Gear housing and motor housing of a drum motor form one fixed beam, and this part joins them under 2.0 kN m of bending and up to 1,420 N m of torque, while it also holds the rotor's locating bearing. Counted toward the motor from the gear housing's face, which has a 100 mm pilot bore, five M10 threads and two 8 mm dowels on a 192 mm circle, and a bearing pocket 54 mm wide centred 91 mm from the axis, the rotor's 40 x 80 x 18 bearing lies from -5 to 13 mm; the motor housing begins at 13 mm with a 249 mm bore and six M8 threads on a 276 mm circle. The rotor's pinion takes 2.2 kN 48 mm in front of the bearing's middle, the air gap is 0.5 mm, the whole drive must pass a 330 mm ring, and 600 are needed a year.

Gear mesh and air gap both depend on this part, so pilot, bearing seat and motor spigot all belong to one piece and are turned true to each other. It is sand-cast in iron and machined all over.

The disc is 300 mm across, which covers the M8 circle and passes the ring with 15 mm all round. It is 13 mm thick at the rim and 18 inside the spigot.

Five M10 screws go in from the motor side, with sunk heads on 8 mm of metal. By friction they hold 5 x 30 kN x 0.13 x 0.096 m = 1,870 N m, more than the 1,420 asked for. The belt's bending adds at most 2 x 2.0 kN m / (5 x 0.096 m) = 8.3 kN to one screw, well below its preload. Two dowel holes fix the angle.

The bearing rests on a 70 mm shoulder, which a low boss thickens from 5 to 10 mm, and a circlip holds it from the gear side. An 8 mm hole opens the bearing pocket to the oil in the motor.

CAD program (FreeCAD, mm):

```python
"""Motor flange. z = 0 is the face on the gear housing."""

from math import cos, radians, sin, sqrt
import FreeCAD as App
import Part
from FreeCAD import Vector

SLIP = 0.05
EDGE = 1
NOSE = 0.4
CLEAR = {5: 5.5, 6: 6.6, 8: 9, 10: 11}  # ISO 273 medium
COUNTERBORE = {6: 11, 8: 14, 10: 18}  # for ISO 4762 heads
ROTOR_BEARING = (40, 80, 18)  # 6208-2RS
BORE_CLIP = {80: (2.5, 83.5, 2.65, 8.5, 7, 3, 10), 90: (3, 93.5, 3.15, 8.6, 7.6, 3.5, 11)}
GEAR_FACE_X = -84
GEAR_PILOT_D, GEAR_PILOT_L = 100, 13
GEAR_SCREWS, GEAR_CIRCLE, GEAR_FROM, GEAR_SCREW_SEAT = 5, 192, 21, 8  # M10
GEAR_DOWEL, GEAR_DOWEL_ANGLES = (8, 24), (201, 345)
CUT_ARC = 90  # angle of the first M8 hole
FLANGE_D, FLANGE_T, MOTOR_SPIGOT_D, FLANGE_SPIGOT_L, FLANGE_OIL_HOLE = 300, 13, 249, 5, (8, 95, 47)
FLANGE_BOSS_D, FLANGE_BOSS_L = 96, 5
MOTOR_X = (GEAR_FACE_X + FLANGE_T, 268)
MOTOR_SCREWS = 6
MOTOR_CIRCLE = 276
FRONT_BEARING_X = MOTOR_X[0] - ROTOR_BEARING[2]
ROTOR_STOP_D = 70


def polar(r, angle):
    return r * cos(radians(angle)), r * sin(radians(angle))


def around(r, angles):
    """Places on a circle about z."""
    return [polar(r, angle) for angle in angles]


def evenly(count, first=0):
    return [first + 360 * k / count for k in range(count)]


def outline(*corners):
    """A closed outline through square (r, z) corners. A third number rounds the corner, or chamfers it if negative."""
    points = [Vector(c[0], 0, c[1]) for c in corners]
    bends = []
    for i, (p, c) in enumerate(zip(points, corners)):
        size = c[2] if len(c) == 3 else 0
        before = (points[i - 1] - p).normalize() * abs(size)
        after = (points[(i + 1) % len(points)] - p).normalize() * abs(size)
        middle = p + (before + after) * (1 - sqrt(0.5))
        bends.append((size, p + before, middle, p + after))

    edges = []
    last = bends[-1][3]
    for size, start, middle, end in bends:
        edges.append(Part.LineSegment(last, start).toShape())
        if size > 0:
            edges.append(Part.Arc(start, middle, end).toShape())
        elif size < 0:
            edges.append(Part.LineSegment(start, end).toShape())
        last = end
    return Part.Face(Part.Wire(edges))


def groove(d, floor_d, z0, z1):
    """The corners of a square groove, for an outline that runs from z0 to z1."""
    return (d / 2, z0), (floor_d / 2, z0), (floor_d / 2, z1), (d / 2, z1)


def bore_clip_groove(d, z, kind=BORE_CLIP):
    """The groove of a DIN 472 circlip, or of a snap ring, that ends at z."""
    _, floor_d, width, *_ = kind[round(d)]
    return groove(d, floor_d, z - width, z)


GEAR_THREADS, GEAR_DOWELS = around(GEAR_CIRCLE / 2, evenly(GEAR_SCREWS, GEAR_FROM)), around(GEAR_CIRCLE / 2, GEAR_DOWEL_ANGLES)
FLANGE_TOP = FLANGE_T + FLANGE_SPIGOT_L
MOTOR_HOLE_ANGLES = evenly(MOTOR_SCREWS, CUT_ARC)


def motor_flange_section():
    pilot_r, spigot_r, seat_r = (GEAR_PILOT_D - SLIP) / 2, (MOTOR_SPIGOT_D - SLIP) / 2, ROTOR_BEARING[1] / 2
    return outline((seat_r, -GEAR_PILOT_L, -EDGE), *bore_clip_groove(2 * seat_r, FRONT_BEARING_X - GEAR_FACE_X), (seat_r, FLANGE_T, NOSE), (ROTOR_STOP_D / 2, FLANGE_T),
                   (ROTOR_STOP_D / 2, FLANGE_TOP + FLANGE_BOSS_L), (FLANGE_BOSS_D / 2, FLANGE_TOP + FLANGE_BOSS_L, -EDGE), (FLANGE_BOSS_D / 2, FLANGE_TOP, 2),
                   (spigot_r, FLANGE_TOP, -EDGE), (spigot_r, FLANGE_T, NOSE), (FLANGE_D / 2, FLANGE_T, -0.5), (FLANGE_D / 2, 0, -EDGE), (pilot_r, 0, NOSE), (pilot_r, -GEAR_PILOT_L, -EDGE))


def drill(d, place, z=-1):
    """A drill that runs from z out through the top of the flange."""
    return Part.makeCylinder(d / 2, FLANGE_TOP + 1 - z, Vector(*place, z))


flange = motor_flange_section().revolve(Vector(0, 0, 0), Vector(0, 0, 1), 360)
holes = []
for place in GEAR_THREADS:
    holes.append(drill(CLEAR[10], place).fuse(drill(COUNTERBORE[10], place, GEAR_SCREW_SEAT)).removeSplitter())
for place in GEAR_DOWELS:
    holes.append(drill(GEAR_DOWEL[0], place))
for place in around(MOTOR_CIRCLE / 2, MOTOR_HOLE_ANGLES):
    holes.append(drill(CLEAR[8], place))
holes.append(drill(FLANGE_OIL_HOLE[0], polar(*FLANGE_OIL_HOLE[1:])))  # oil to the countershaft's bearing

result = flange.cut(Part.makeCompound(holes))
Part.show(result)
```
